The motor's belt in a telescope mount drives this wheel first. It shares an axle with a small steel pinion that carries the next belt. Measure from the pinion's end face.

- Its belt: 2GT, 2 mm pitch, 6 mm wide, 80 teeth, with its middle 4.3 mm from the face.
- The axle has a knurled 8 mm seat, 9 mm long, between the pinion and a bearing.
- The next belt is 12 mm wide, on a pinion 12.5 mm long, and measures 10.9 mm across its back. It must not run off at this end. Its large wheel, also 50.4 mm across, turns 33.6 mm away, partly under this one, and ends level with the face.
- A fixed part lies 9.2 mm from the face. Its two lips, 53.2 mm apart, reach down beside the wheel to 5.3 mm from the face. The case is 58 mm wide inside.
- Torque: 0.11 N m, doubled at stall.

Low weight helps, as this is the fastest wheel after the motor. Yearly need: 120.

The load is tiny, about 9 N of belt pull at stall, so glass-filled nylon PA6-GF30 is ample and keeps the wheel light. It is turned, reamed, hobbed and parted off from bar. At 120 a year a mould would not pay.

The wheel is solid, with a 7 mm toothed face for the 6 mm belt and 50.4 mm across the tips. The belt's back then measures 51.7 mm across, which leaves about 0.8 mm on each side between the fixed part's lips, and more in the 58 mm case.

On the pinion's side stands a boss, 13.5 mm across and 0.8 mm high. It does two jobs. It meets the pinion's end and sets the wheel's height, 0.8 mm clear of the next large wheel, and it reaches 1.3 mm beyond the next belt's back, so that belt cannot run off. No separate flange is needed there.

The bore is 7.97 mm. It presses onto the knurled 8 mm seat, and the knurl carries the torque.

CAD program (CadQuery, mm):

```python
"""First pulley. It lies with its boss up: the pinion's end face is at z = 7.8, and the brief's distances run down from there."""

import math
import cadquery as cq

LEAD = 0.4
PRESS = 0.03
PITCH, OVER = 2, 0.254
GROOVE = (0.66, 0.78, 0.36)  # grooves with hobbed flanks and a flat root
WHEEL, FACE = 80, 7
FLANGE_T = 0.8
SMALL_FLANGE = 13.5
AXLE_D = 8


def pitch_r(teeth):
    return PITCH * teeth / (2 * math.pi)


def tip_r(teeth):
    return round(pitch_r(teeth) - OVER, 2)


def seat(body, d):
    """A bore with its lead-in."""
    return (
        body.faces(">Z").workplane(origin=(0, 0, 0)).hole(d)
        .faces(">Z").edges(cq.selectors.RadiusNthSelector(0)).chamfer(LEAD)
    )


def toothed(teeth, face):
    """A pulley's rim and all within it, up from z = 0; a groove lies on +x."""
    r, (mouth, depth, root) = tip_r(teeth), GROOVE
    groove = (
        cq.Workplane("XY")
        .polyline([(0, mouth), (-depth, root), (-depth, -root), (0, -mouth), (1, 0)])
        .close()
        .extrude(face)
        .val()
    )
    grooves = (
        cq.Workplane("XY")
        .polarArray(r, 0, 360, teeth)
        .eachpoint(lambda loc: groove.moved(loc))
    )
    return cq.Workplane("XY").circle(r).extrude(face).cut(grooves)


def pulley_features(teeth, face, boss):
    """A solid wheel, pressed on its axle's knurl until its boss meets the pinion."""
    wheel = toothed(teeth, face).union(
        cq.Workplane("XY").circle(boss / 2).extrude(face + FLANGE_T)
    )
    return seat(wheel, AXLE_D - PRESS)


result = pulley_features(WHEEL, FACE, SMALL_FLANGE)
```
